This part ties an upright to the two front rails of a field robot's frame. One sits on the front of the upright and one on the rear.

- Datum: the middle of the upright's face.
- Upright: 6063 aluminium tube, 100 mm square, wall 4, 300 long, standing between the rails.
- Rails: 100 mm square tubes running crosswise, centres 200 mm above and below the datum, faces flush with the upright's.
- Each rail has four through holes for M8, 32 mm to each side of the upright's middle and 22 mm above and below the rail's.
- The rails must come off the upright again.
- Worst load: a lift actuator pulls the upper rail with 3 kN, 31 degrees above level, at the middle upright.
- Outdoors, mud. 30 a year.

The rails have to come off, so the joint to them is bolted, while the joint to the upright can be permanent. A flat strap does both: it is welded along the upright and runs on over the full height of each rail. That makes it 100 x 500 mm, with eight 9 mm holes on the rails' pattern.

The actuator's upward share is 3 kN x sin 31 = 1.55 kN. Two straps carry it, and across a row of bolt holes each has (100 - 18) x 3 = 246 mm2, so the pull is about 3 MPa. The rearward share, 2.57 kN, is mostly carried by the rail itself. Even if the upright took all of it, 2.57 kN x 378 mm on straps 103 mm apart would add only 38 MPa. Sheet of 3 mm is ample, even softened by the weld.

5052 welds well to 6063 and stands the weather bare. Laser cutting gives outline and holes in one go, with no fold and no tool to pay for.

The model, in build123d:

```python
"""Upright strap."""

from build123d import *

HOLE = {3: 3.4, 4: 4.5, 5: 5.5, 6: 6.6, 8: 9, 10: 11, 12: 13.5, 14: 15.5}  # clearance holes
RAIL = 100
LADDER_HEIGHT = 500
STRAP_T = 3
BOLT_RISE = 22
STRAP_BOLT_Y = 32

with BuildPart() as strap:
    with BuildSketch():
        RectangleRounded(RAIL, LADDER_HEIGHT, 3)
        with GridLocations(0, LADDER_HEIGHT - RAIL, 1, 2):
            with GridLocations(2 * STRAP_BOLT_Y, 2 * BOLT_RISE, 2, 2):
                Circle(HOLE[8] / 2, mode=Mode.SUBTRACT)
    extrude(amount=STRAP_T)

result = strap.part
```
